A sprung hold-down hangs in front of a boring head and must be carried from it. The head's top flange is 92 mm round, cut flat 34 mm in front of its axis; a 58 mm neck with a 2 mm fillet at its foot rises through the middle. From that axis, two of the flange's M5 screws lie on a 39.5 mm radius, 131 degrees to either side of straight back. The hold-down is a 36 mm barrel with its axis 57 mm forward, its top level with the flange's upper face and an M6 thread in its end. A door may knock the hold-down with 100 N, fore or aft, 149 mm below that face. One is needed per machine, 1,000 a year.

Flange and barrel end at the same height, so a flat plate lying on both needs no folds. A knock bends it by 100 N x 0.15 m = 15 N m. Near the barrel the plate narrows to about 48 mm; at 5 mm thick its section modulus is 200 mm³, which gives 75 MPa in S235. The weakest place is at the two flange screws, where each arm of the arc keeps 14.5 - 5.5 = 9 mm beside its hole. A forward knock lifts the barrel and bends both arms there: 18 mm of width has 75 mm³, which gives about 200 MPa if the screws' grip on the flange is left out. That is under the 235 MPa at which S235 yields, but with only about 15% to spare.

The rear half is an arc from 31.5 to 46 mm radius. It follows the flange's rim, clears the neck's fillet by 0.5 mm and spreads the load past the two screws. The front is a 24 mm radius disc over the barrel, with a 6.6 mm hole for its M6 screw. Fillets of 25 mm join the two shapes, so there is no sharp corner where the bending is highest. Two more 5 mm holes lie further back on the arc.

The plate is laser cut, tumbled to break its edges and powder coated.

The part in FreeCAD (millimetres):

```python
"""Bracket."""

import FreeCAD as App
import Part
from FreeCAD import Vector
from math import cos, radians, sin

PLATE = 5
CLEAR = {4: 4.5, 5: 5.5, 6: 6.6, 8: 9}
HEAD_D = 92
HEAD_FLAT = -34
NECK_D = 58
NECK_FILLET = 2
HEAD_SCREW_R = 39.5
FRONT_SCREWS = [Vector(HEAD_SCREW_R * cos(radians(131)), s * HEAD_SCREW_R * sin(radians(131)), 0) for s in (-1, 1)]
PLUNGER_X, BRACKET_R, HORN_ANGLE, SPARE_HOLE_ANGLE = -57, 24, 102, 116


def polar(r, angle):
    return Vector(r * cos(radians(angle)), r * sin(radians(angle)), 0)


inner, outer = NECK_D / 2 + NECK_FILLET + 0.5, HEAD_D / 2
thickness = PLATE
middle, end_r = (inner + outer) / 2, (outer - inner) / 2

# outermost points of the rounded horn ends
tip_low = polar(middle, -HORN_ANGLE) + polar(end_r, 90 - HORN_ANGLE)
tip_high = polar(middle, HORN_ANGLE) + polar(end_r, HORN_ANGLE - 90)

profile = Part.Wire([
    Part.Arc(polar(outer, HORN_ANGLE), Vector(-outer, 0, 0), polar(outer, -HORN_ANGLE)).toShape(),
    Part.Arc(polar(outer, -HORN_ANGLE), tip_low, polar(inner, -HORN_ANGLE)).toShape(),
    Part.Arc(polar(inner, -HORN_ANGLE), Vector(-inner, 0, 0), polar(inner, HORN_ANGLE)).toShape(),
    Part.Arc(polar(inner, HORN_ANGLE), tip_high, polar(outer, HORN_ANGLE)).toShape(),
])
horns = Part.Face(profile).extrude(Vector(0, 0, thickness))

plunger_boss = Part.makeCylinder(BRACKET_R, thickness, Vector(PLUNGER_X, 0, 0))

body = horns.fuse(plunger_boss).removeSplitter()

# vertical edges where the boss meets the horns
corners = [
    e for e in body.Edges
    if e.BoundBox.ZLength > thickness / 2 and PLUNGER_X < e.CenterOfMass.x < HEAD_FLAT
]
body = body.makeFillet(25, corners)

holes = [(p, CLEAR[5]) for p in FRONT_SCREWS]
holes += [(polar(middle, s * SPARE_HOLE_ANGLE), 5) for s in (1, -1)]
holes += [(Vector(PLUNGER_X, 0, 0), CLEAR[6])]

result = body.cut([
    Part.makeCylinder(d / 2, thickness + 2, p - Vector(0, 0, 1)) for p, d in holes
])
Part.show(result)
```
